A 3 mm splash wall stands behind two posts in a spraying rover. Its front face must be 50 mm from the posts' rear faces, to leave room for wiring. Four distance pieces hold it there, so we use eight a year.

The posts are 30 mm wide, with a slot 8.2 mm wide down the middle. An M6 screw passes through the wall and the distance piece into a nut in that slot, clamping with up to 5 kN. The wall and what hangs on it weigh about 5 kg; at 3 g that is under 40 N on each piece. The place is damp, and herbicide may reach it.

The load is almost all screw clamping, so a short plain tube is enough. It is 6061-T6, 15.875 mm outside with a 4.5 mm wall, 50 mm long and anodised against the damp. Tube of 5/8 inch is not stocked with that wall, so each piece is cut from 5/8 inch round bar, drilled through at 6.9 mm and faced to length in the lathe.

The outside has to bridge the post's 8.2 mm slot. At 15.9 mm it leaves nearly 4 mm of seat on each side, and stays well within the post's 30 mm. The bore is 6.9 mm, which passes an M6 screw with 0.9 mm of play and keeps the tube close to central.

The slot leaves 74 mm² of the end in contact with the post, so 5 kN of clamping presses it there with 68 MPa. Square ends matter most, because they set how straight the splash wall stands.

The model, in CadQuery:

```python
"""Bulkhead spacer."""

import cadquery as cq

SMALL = 30
BULKHEAD_Y = 65
BULKHEAD_SPACER = (15.875, 4.5, BULKHEAD_Y - SMALL / 2)  # tube, wall, length


def tube(d, wall, length):
    return cq.Workplane("XY").circle(d / 2).circle(d / 2 - wall).extrude(length)


result = tube(*BULKHEAD_SPACER)
```
